A drawer under a washbasin has a notch in its rear that lets the waste pipe pass; this is the notch's left wall. It runs from the drawer's rear end, the datum, 190 mm forward, and is 100 mm high. A 15 mm cross wall butts on its right face, flush with the front end, and the drawer's 15 mm back butts on its left face, flush with the rear end. Both neighbours hold cams at heights 42 and 74 that pull on bolts at their mid-thickness; those bolts screw into press-in sockets 8 mm across and 11 long.

The drawer's 6 mm bottom, underside at height 13, enters the left face by 5.3 mm, from 9.7 mm off the datum to the front end. The drawer carries 10 kg and lives in steam. We make 10,000 cabinets a year with one such wall in each.

Both neighbours butt on this wall's faces, so it needs no cams, only sockets: two in the left face at the rear and two in the right face at the front. Each sits 7.5 mm from its end, on the neighbour's mid-thickness, and 11.5 mm deep to clear the 11 mm socket.

That depth calls for a 15 mm board, which keeps 3.5 mm behind each hole. I use moisture-resistant MDF, sealed and lacquered on every face, since the waste passes right beside it. There are also only 3.5 mm between a socket hole and the wall's end, so the sockets must be pressed in squarely.

The left face has a groove 6 mm deep and 6.6 high, from height 12.4 to 19. It runs through from end to end, so the strip can be grooved before it is cut to length. The bottom meets the groove's upper edge and carries the wall.

The part in CadQuery (millimetres):

```python
"""Left notch wall.

The origin is at mid-length on the lower edge of the left face, which is the main face (z = 0).
The rear end, the brief's datum, is at x = -95 and the front end at x = 95; y points up.
"""

import cadquery as cq

LEFT = -1
BOARD = 15
SOCKET_BORE = 8
SOCKET_DEPTH = 11.5
BOX_HEIGHT = 100
BOX_CAMS = (42, 74)
BOTTOM = 6
BOTTOM_LIFT = 13
GROOVE_WIDTH, GROOVE_DEPTH = 6.6, 6
GROOVE_LIFT = BOTTOM_LIFT + BOTTOM - GROOVE_WIDTH  # the walls hang on the bottom, so the groove's play lies under it
NOTCH_LENGTH = 190


def bores(points, diameter, depth, reverse=False):
    """Flat-bottomed holes in the main face or its reverse."""
    return (
        cq.Workplane("XY", origin=(0, 0, -BOARD if reverse else 0))
        .pushPoints(points)
        .circle(diameter / 2)
        .extrude(depth if reverse else -depth)
    )


def drawer_wall(length):
    """A length of drawer board, grooved for the bottom."""
    board = cq.Workplane("XY", origin=(0, 0, -BOARD)).box(
        length, BOX_HEIGHT, BOARD, centered=(True, False, False)
    )
    groove = cq.Workplane("XY", origin=(0, GROOVE_LIFT, -GROOVE_DEPTH)).box(
        length, GROOVE_WIDTH, GROOVE_DEPTH, centered=(True, False, False)
    )
    return board.cut(groove)


hand = LEFT

end = hand * (NOTCH_LENGTH - BOARD) / 2
result = (
    drawer_wall(NOTCH_LENGTH)
    .cut(bores([(end, y) for y in BOX_CAMS], SOCKET_BORE, SOCKET_DEPTH))
    .cut(bores([(-end, y) for y in BOX_CAMS], SOCKET_BORE, SOCKET_DEPTH, reverse=True))
)
```
